Warm air leaves a fanless transformer case, which sheds 880 W, through its front and rear panels, and these must also keep out a 12.5 mm ball and falling drips. Measured from the floor, the centreline and the plane of the side walls' flanges, each panel is held by M6 screws 273 mm either side at 115, 461 and 807 mm, and at the bottom by two more, 227 mm either side and 69 mm up, into a floor lip 490 mm wide that leans 5° inwards towards the bottom. The cover's underside is at 953.5 mm and its lip hangs to 913 mm, 6.5 mm in front of the plane, while above 822 mm guard lips on the side walls end 257 mm from the centreline and 15.6 mm behind the plane; an electrician removes the front panel to reach the terminals, and 2,000 are needed a year.

Outlets high in the wall release the warmest air, but they also lie where drips run off the cover. The top of the panel is therefore set back 25 mm, and the slots sit in the recess. Below them a ledge 35° off vertical sheds drips outwards.

Twenty-four upright slots, 37 x 9 mm, stop a 12.5 mm ball. They come in eight equal groups of three, which suits one turret tool. The recessed part is 500 mm wide and leaves 10.6 mm to the guard lips at its ends. Its top edge at 945 mm leaves 8.5 mm under the cover.

The panel is 1.5 mm DC01, turret punched, bent and powder coated. Flat wings on both sides reach the side walls' screws. At the bottom, 2 mm slits part the wings from the middle, so that the middle alone can bend to the floor lip's 5°. Screw holes are 8 mm wide for M6, which takes up errors between eight fixings on three different parts.

The part in CadQuery (millimetres):

```python
"""Vent panel.

x runs from the centreline and z from the floor, but y from the middle of the case:
the plane of the side walls' flanges is at y = -257, and outside is towards -y.
"""

from math import cos, radians, sin, tan
import cadquery as cq

BOTH = (-1, 1)
SHEET = 1.5
DEPTH = 514
PANEL_W, PANEL_BOTTOM, PANEL_SHOULDER, PANEL_TOP = 570, 59, 829, 945
PANEL_SCREW_X, PANEL_SCREW_Z = 273, (115, 461, 807)
KEYHOLE_L, KEYHOLE_W = 14, 8
VENT_W, RECESS, LEDGE_ANGLE, LEDGE_Z = 500, 25, 35, 831
TAB_Z, TAB_ANGLE, TAB_L, SLIT_W, SLIT_L = 86, 5, 27, 2, 30
TAB_SCREW_X, TAB_SCREW_DROP = 227, 17
SLOT_L, SLOT_W, SLOT_PITCH = 37, 9, 14  # in groups of three; a 12.7 rod can't enter a slot
VENT_GROUPS, VENT_PITCH, VENT_Z = 8, 53, 893
KEYHOLE_Z = PANEL_SCREW_Z[-1] + (KEYHOLE_L - KEYHOLE_W) / 2
TAB_WAY = cq.Vector(0, -cos(radians(TAB_ANGLE)), -sin(radians(TAB_ANGLE)))
TAB_DOWN = cq.Vector(0, sin(radians(TAB_ANGLE)), -cos(radians(TAB_ANGLE)))
TAB_ROOT = cq.Vector(0, -(DEPTH + SHEET) / 2, TAB_Z)

# The front panel; the rear one is the same
y, tip = TAB_ROOT.y, TAB_ROOT + TAB_DOWN * TAB_L
ledge_top = LEDGE_Z + RECESS / tan(radians(LEDGE_ANGLE))
wing = (PANEL_W - VENT_W) / 2


def sheet_side(d):
    """The (y, z) ends of the straight runs of the bent sheet, d behind its middle line."""
    corners = [(tip.y, tip.z), (y, TAB_Z), (y, LEDGE_Z), (y + RECESS, ledge_top), (y + RECESS, PANEL_TOP)]
    leans = [radians(a) for a in (-TAB_ANGLE, 0, LEDGE_ANGLE, 0)]
    # What each bend takes off the runs beside it
    bends = [1.5 * SHEET * tan(radians(a / 2)) for a in (0, TAB_ANGLE, LEDGE_ANGLE, LEDGE_ANGLE, 0)]
    ends = []
    for i, lean in enumerate(leans):
        for (cy, cz), along in ((corners[i], bends[i]), (corners[i + 1], -bends[i + 1])):
            ends.append((cy + along * sin(lean) + d * cos(lean), cz + along * cos(lean) - d * sin(lean)))
    return ends


front, back = sheet_side(-SHEET / 2), sheet_side(SHEET / 2)
section = cq.Workplane("YZ", origin=(-VENT_W / 2, 0, 0)).moveTo(*back[0])
for side in (front, back[::-1]):
    section = section.lineTo(*side[0]).lineTo(*side[1])
    for bend_end, run_end in zip(side[2::2], side[3::2]):
        section = section.tangentArcPoint(bend_end, relative=False).lineTo(*run_end)
panel = section.close().extrude(VENT_W)

wings = (
    cq.Workplane("XY", origin=(0, y, PANEL_BOTTOM))
    .pushPoints([(s * (VENT_W + wing) / 2, 0) for s in BOTH])
    .box(wing, SHEET, PANEL_SHOULDER - PANEL_BOTTOM, centered=(True, True, False))
)
panel = panel.union(wings)

vents = [
    ((group - (VENT_GROUPS - 1) / 2) * VENT_PITCH + slot * SLOT_PITCH, VENT_Z)
    for group in range(VENT_GROUPS)
    for slot in (-1, 0, 1)
]
# One top screw sits in a plain upright slot, KEYHOLE_L x KEYHOLE_W, instead of a round hole; its head can't pass through
screws = [(-PANEL_SCREW_X, z) for z in PANEL_SCREW_Z] + [(PANEL_SCREW_X, z) for z in PANEL_SCREW_Z[:-1]]
openings = (
    cq.Workplane("XZ")
    .pushPoints(vents)
    .slot2D(SLOT_L, SLOT_W, 90)
    .pushPoints(screws)
    .circle(KEYHOLE_W / 2)
    .pushPoints([(PANEL_SCREW_X, KEYHOLE_Z)])
    .slot2D(KEYHOLE_L, KEYHOLE_W, 90)
    .pushPoints([(s * VENT_W / 2, PANEL_BOTTOM) for s in BOTH])  # slits free the bottom tab
    .slot2D(2 * SLIT_L, SLIT_W, 90)
    .extrude(DEPTH)
)
panel = panel.cut(openings)

tab_holes = (
    cq.Workplane(cq.Plane(TAB_ROOT + TAB_DOWN * TAB_SCREW_DROP + TAB_WAY * SHEET, cq.Vector(1, 0, 0), TAB_WAY))
    .pushPoints([(s * TAB_SCREW_X, 0) for s in BOTH])
    .circle(KEYHOLE_W / 2)
    .extrude(-2 * SHEET)
)
panel = panel.cut(tab_holes)

result = panel
```
